- Spring contact at one end of an AA cell in a toy; two sit side by side, 14.6 mm apart.
- Datum: the bay's floor and the inner face of its end wall.
  - The cell's axis is 7.35 mm above the floor. Its end stands 1.9 to 2.6 mm from the wall, depending on the cell.
  - The wall is 1.2 mm thick, with a passage 1.4 mm high under it.
  - Behind the wall stands a plastic carrier, its face 2.1 mm from the datum face and 8.5 mm high. It has a 1.6 mm stud 5.5 mm above the floor, to be headed over.
- A 26 AWG lead is soldered on before the carrier goes into the box, clear of the plastic.
- Current: 0.13 A, and 0.4 A in a jam.
- Hundreds of cell changes. 100,000 a year.

Spring and conductor in one piece means a stamped and folded strip. Phosphor bronze does both, and nickel plating keeps the touching face clean.

The strip is 7 mm wide and 0.3 mm thick. Its foot is 11 mm long and lies on the carrier. A 1.7 mm hole takes the stud, and a 1.2 mm solder eye sits near the top end, above the carrier's edge, so heat stays away from the plastic.

The strip then folds under the wall and up again as a leaf that leans 15 degrees into the bay. Its crest stands 2.9 mm from the wall, at the height of the cell's axis. The shortest cell presses it back by 0.3 mm and the longest by about 0.9 mm. The tip bends away from the cell, so that a cell slides in past it without catching. All bends have a 0.6 mm inside radius. Contact force is still to be measured.

The leaf covers the stud, 3.9 mm in front of the foot, so a straight punch can't head it over. A heated blade does it, 2.5 mm thick and as wide as the head, slid in from the contact's outer side between foot and leaf. A head 2.4 mm wide and 0.4 mm high takes 0.9 mm of stud above the foot, and over that the leaf leaves at least 2.7 mm for the blade.

The part in CadQuery (millimetres):

```python
"""Cell contact.

The foot's top end lies on x = 0, 12 mm above the bay's floor, and its back on z = 0, 2.1 mm behind the wall's inner face. x runs down, z into the bay.
"""

import math
import cadquery as cq

PLAY = 0.05
STRIP_T = 0.3
STRIP_R = 0.6
CONTACT_W = 7
SOLDER_EYE = (1.7, 1.2)  # from the foot's end, diameter
LEAF_PATH = [(6.4, 45), (1.4, 0)]
CONTACT_PATH = [(11, 90), (1.5, 75), *LEAF_PATH]
STAKE = (6.5, 1.6, 2.4, 0.4)  # the stud that holds a contact on the carrier: from the foot's end, diameter, head's diameter and height; a blade 2.5 thick heads it from the side, under the leaf


def polar(r, angle):
    return r * math.cos(math.radians(angle)), r * math.sin(math.radians(angle))


def bent_strip(path, width):
    """A strip that starts along +x with its underside on z = 0; a positive bend turns it up."""
    spine, angle = cq.Workplane("XZ").moveTo(0, STRIP_T / 2), 0
    for flat, bend in path:
        spine = spine.line(*polar(flat, angle))
        if bend:
            r = math.copysign(STRIP_R + STRIP_T / 2, bend)
            end = cq.Vector(*polar(r, angle + 90)) - cq.Vector(*polar(r, angle + bend + 90))
            spine = spine.tangentArcPoint(end, relative=True)
            angle += bend
    return cq.Workplane("YZ", origin=(0, 0, STRIP_T / 2)).rect(width, STRIP_T).sweep(spine)


CONTACT_HOLES = [SOLDER_EYE, (STAKE[0], STAKE[1] + 2 * PLAY)]

part = bent_strip(CONTACT_PATH, CONTACT_W)
for at, d in CONTACT_HOLES:
    part = part.cut(cq.Workplane("XY").moveTo(at, 0).circle(d / 2).extrude(2 * STRIP_T, both=True))

result = part
```
